An underwater drone is trimmed in a tank by swapping thin steel leaves for weightless ones. This part is the weightless leaf.

- It lies in one half of a flooded pocket. From the axis of a post, the pocket reaches 10.5 mm to a round end of 13.5 mm radius and 35 mm the other way, to the pocket's middle, where the other half's stack begins. It is 27 mm wide.
- The post is 8.2 mm across at its foot.
- Four leaves, steel and weightless in any mix, fill a height of 4.15 mm under a screwed cover. The steel ones are 1 mm thick and weigh 6.8 g under water.
- A swap must change the weight by nearly the whole 6.8 g.
- Fresh and salt water, -10 to 60 °C.
- 32,000 a year.

The leaf has to take up the room of a steel one and weigh nothing in water. ABS has a density of about 1.05, so a leaf of just under 1 cm³ weighs a few hundredths of a gram in the sea. It also stands 60 °C and takes up little water.

It is 1 mm thick, like the steel leaf, so any mix of four makes 4 mm and keeps 0.15 mm of play under the cover. The outline follows the pocket: 25.6 mm wide and 43 mm long, with one round end. That leaves 0.7 mm at the sides and the end. The straight edge stops 1.8 mm short of the pocket's middle, so the two stacks never touch. An 8.5 mm hole drops over the post, and the two square corners are rounded to 2 mm.

A flat shape with one hole is cut from sheet in one stroke of a steel-rule die, which costs little to make.

CAD program (CadQuery, mm):

```python
"""Balance filler."""

import cadquery as cq

TRIM_L = 90
TRIM_W = 26
TRIM_PITCH = 70
TRIM_POST_D = 8
LEAF_T = 1
LEAF_L = 43
LEAF_W, LEAF_HOLE, LEAF_END = TRIM_W - 0.4, TRIM_POST_D + 0.5, (TRIM_L - TRIM_PITCH) / 2 - 0.2

body = (
    cq.Workplane("XY")
    .moveTo(-LEAF_W / 2, LEAF_END - LEAF_L)
    .lineTo(LEAF_W / 2, LEAF_END - LEAF_L)
    .lineTo(LEAF_W / 2, LEAF_END - LEAF_W / 2)
    .threePointArc((0, LEAF_END), (-LEAF_W / 2, LEAF_END - LEAF_W / 2))
    .close()
    .extrude(LEAF_T)
    .edges("|Z")
    .edges("<Y")
    .fillet(2)
)

result = body.cut(cq.Workplane("XY").circle(LEAF_HOLE / 2).extrude(LEAF_T))
```
